Design the ring that surrounds one propeller of a quadcopter flown among people. Datum: the motor axis at the arm's top face, x outward along the arm, in mm.

- Propeller: 76.2 across, blades from 11 to 22 above the arm.
- Arm: M2 screws come up through it at (39, 0) and (-38.3, ±7.5), and stand 6 above it.
- Motor wires lie on the arm and leave at y = 0 towards the body, in a bundle up to 8 wide and 4 high.
- A soft bumper with an 81 mm hole is stretched over the outside, from 3 to 25.5 above the arm. Where the wires pass, its underside is cut away 10 wide, up to 5 above the arm. It must not ride up.
- The next duct's axis is 100 away.

Loads are a 20 N press on the outer edge and frequent knocks. Air enters from above and should do so smoothly. Light weight matters. We use 12,000 a year.

At 12,000 a year a mould pays, and polycarbonate survives knocks at a thin wall. The bore is 79 mm at the outlet and widens upward so the core releases, which leaves it about 1.8 mm clear of the blade tips. The wall is 1.4 mm at the outlet rim and 1.1 mm from 3 mm up, to save weight.

The inlet flares with a 4.6 mm radius to a 90 mm lip. That guides the air in, stiffens the edge and stops the bumper from riding up. Lips of neighbouring ducts stay 10 mm apart.

Three bosses, 5.5 mm across, stand on the screw positions. They reach under the blades, so they end at 8.5 mm, 2.5 mm below them. Pilots of 1.7 mm, 7.2 mm deep, let the M2 screws form their own threads. A notch 9 mm wide and 5 mm high between the paired bosses passes the wires. The outside has 0.5 degrees of draft.

The model, in build123d:

```python
"""Duct."""

from math import radians, sqrt, tan
from build123d import *

CORNER_R = 1.1  # for corners given without a radius; here each has its own
BOSS_R, EAR_Y = 39, 7.5  # the duct's three screws
EAR_X = -sqrt(BOSS_R**2 - EAR_Y**2)
DUCT_SCREWS = [(BOSS_R, 0), (EAR_X, EAR_Y), (EAR_X, -EAR_Y)]
DUCT_BORE, DUCT_H, DUCT_WALL = 79, 28.8, 1.4  # at the outlet rim
LIP_D, LIP_R, LIP_T, LIP_EDGE_R = 90, 4.6, 1.1, 0.25
RIM_H, RIM_BLEND = 3, 20  # above the rim the wall is as thin as the lip
SKIN_DRAFT, RIM_LEAD = 0.5, 0.3
BOSS_D, BOSS_H, BOSS_CROWN_R, BOSS_ROOT_R, BOSS_DRAFT = 5.5, 8.5, 1.4, 0.5, 1
PILOT_D, PILOT_DEPTH, PILOT_LEAD, PILOT_FLOOR_R = 1.7, 7.2, 0.3, 0.5
NOTCH_W, NOTCH_H, NOTCH_R, NOTCH_DRAFT = 9, 5, 0.8, 5  # way for the motor wires


def profile(corners):
    """The face within rounded corners."""
    with BuildSketch(mode=Mode.PRIVATE) as sketch:
        with BuildLine():
            FilletPolyline([c[:2] for c in corners], radius=[c[2] if len(c) > 2 else CORNER_R for c in corners], close=True)
        make_face()
    return sketch.sketch


def notch_lug():
    """What the wire notch takes out of the duct's wall."""
    with BuildPart(mode=Mode.PRIVATE) as lug:
        with BuildSketch():
            with Locations((EAR_X, 0)):
                Rectangle(NOTCH_W, NOTCH_W)
        extrude(amount=NOTCH_H, taper=NOTCH_DRAFT)
        fillet(lug.edges().filter_by(Axis.X).group_by(Axis.Z)[-1], NOTCH_R)
    return lug.part


bore, skin, lean = DUCT_BORE / 2, DUCT_BORE / 2 + DUCT_WALL, tan(radians(SKIN_DRAFT))
with BuildPart() as duct:
    with BuildSketch(Plane.XZ):
        add(profile([(bore, 0, 0), (skin - RIM_LEAD, 0, 0), (skin, RIM_LEAD, 0),
                     (skin + (DUCT_H - LIP_T - RIM_LEAD) * lean, DUCT_H - LIP_T, LIP_R - LIP_T),
                     (LIP_D / 2, DUCT_H - LIP_T, 0), (LIP_D / 2, DUCT_H, LIP_EDGE_R),
                     (skin + (DUCT_H - RIM_LEAD) * lean - LIP_T, DUCT_H, LIP_R), (skin + (RIM_H - RIM_LEAD) * lean - LIP_T, RIM_H, RIM_BLEND)]))
    revolve(axis=Axis.Z)
    with BuildPart(mode=Mode.PRIVATE) as bosses:
        with BuildSketch():
            with Locations(DUCT_SCREWS):
                Circle(BOSS_D / 2)
        extrude(amount=BOSS_H, taper=BOSS_DRAFT)
        fillet(bosses.edges().group_by(Axis.Z)[-1], BOSS_CROWN_R)
        Cylinder(skin - RIM_LEAD, 2 * BOSS_H + 2, mode=Mode.INTERSECT)
    add(bosses.part)
    fillet([edge for edge in duct.edges(Select.NEW) if edge.center().Z > 1], BOSS_ROOT_R)
    add(notch_lug(), mode=Mode.SUBTRACT)
    with Locations([Location((x, y, 0), (180, 0, 0)) for x, y in DUCT_SCREWS]):
        CounterSinkHole(PILOT_D / 2, PILOT_D / 2 + PILOT_LEAD, PILOT_DEPTH, 90)
    fillet(duct.edges(Select.LAST).group_by(Axis.Z)[-1], PILOT_FLOOR_R)

result = duct.part
```
